A prosthetic hand's wrist cup is open at the rear, inside the forearm socket. This part closes it and lets three flat leads out. The datum is the cup's rear face and its axis; angles run from the palm mark toward the little finger.

- Cup: 48 mm outside, 35 mm bore, three M2 threads 5.5 mm deep on radius 20 mm, at 5°, 125° and 245°.
- Screws: M2 × 5 pan head, 4 mm across.
- Lead outlet: a rubber grommet for an 8 mm hole in a 1.5 mm panel, its lip 10.5 mm across, centred 11 mm off the axis at 270°.
- The lid must slide through the socket ring's 48.2 mm bore, and its outer edge must not cut leads or skin.
- A tug on the leads ends at this part.
- Cable tie: 2.5 mm wide, its head 5 mm across and 3.6 mm high, drawn tight inside the lid, against the grommet, round all three leads, which together measure 3 × 3.5 mm. The grommet's bore is 5 mm.
- 150 a year.

Two needs pull on the thickness: the grommet wants 1.5 mm, and the screw heads want something firmer. The lid is turned from 6061 with a 2 mm rim, and a 33 mm recess inside thins the panel to 1.5 mm. The grommet's lip reaches 11 + 5.25 = 16.25 mm from the axis, just inside the recess's 16.5 mm.

The grommet alone lets the leads slide, so the tie takes the tug. Its head reaches at least 1.75 + 3.6 = 5.35 mm from the middle of the leads, past the hole's 4 mm radius, and so pulls on the grommet's inner lip with the panel behind it.

A pilot 34.9 mm across and 2 mm long centres the lid in the bore, so the three screws only clamp. Their seats are sunk 0.6 mm. That leaves 1.4 mm under each head and 3.6 mm of screw in the cup's thread.

The outer edge is rounded to 1.5 mm. The round begins at radius 22.5 mm and so misses the screw seats, which end at 22.2 mm.

CAD program (OpenSCAD, mm):

```openscad
// Cup lid.

$fn = 96;

eps = 0.01;

SIDE_PLAY = 0.1;
LEAD_IN = 0.3;
CLEAR = 2.2;  // clearance hole: fine series for M2
CUP_D = 48;
CUP_BORE = 35;
LID_T = 2;
LID_EDGE = 1.5;
LID_PILOT = 2;
LID_RECESS = 33;
LID_PANEL = 1.5;
LID_SCREW_R = 20;
LID_SCREW_ANGLES = [5, 125, 245];
LID_SCREW_SEAT = 4.4;
LID_SCREW_SINK = 0.6;
GROMMET_Y = 11;
GROMMET_HOLE = 8;

pilot = (CUP_BORE - SIDE_PLAY) / 2;

function polar(r, angle) = [r * cos(angle), r * sin(angle)];

// y and z of a place on a circle round the wrist, turned from the palm's side toward the little finger.
function clock(r, angle) = polar(r, 90 + angle);

module along_x(x, y = 0, z = 0) {
    translate([x, y, z]) rotate([0, 90, 0]) children();
}

// Half section: radius first, then height along the axis.
module half() {
    polygon(concat(
        [
            [0, -LID_T],
            [0, LID_PANEL - LID_T],
            [LID_RECESS / 2, LID_PANEL - LID_T],
            [LID_RECESS / 2, LID_PILOT],
            [pilot - LEAD_IN, LID_PILOT],
            [pilot, LID_PILOT - LEAD_IN],
            [pilot, 0],
            [CUP_D / 2, 0]
        ],
        // rounded outer edge
        [for (i = [0 : 24])
            [CUP_D / 2 - LID_EDGE, LID_EDGE - LID_T] + polar(LID_EDGE, -90 * i / 24)]
    ));
}

module screw_hole() {
    translate([0, 0, -eps]) cylinder(d = CLEAR, h = LID_T + 2 * eps);
    translate([0, 0, -eps]) cylinder(d = LID_SCREW_SEAT, h = LID_SCREW_SINK + eps);
}

module lid() {
    difference() {
        along_x(0) rotate_extrude($fn = 192) half();

        for (a = LID_SCREW_ANGLES) {
            p = clock(LID_SCREW_R, a);
            along_x(-LID_T, p[0], p[1]) screw_hole();
        }

        along_x(-LID_T - eps, GROMMET_Y) cylinder(d = GROMMET_HOLE, h = LID_T + eps);
    }
}

lid();
```
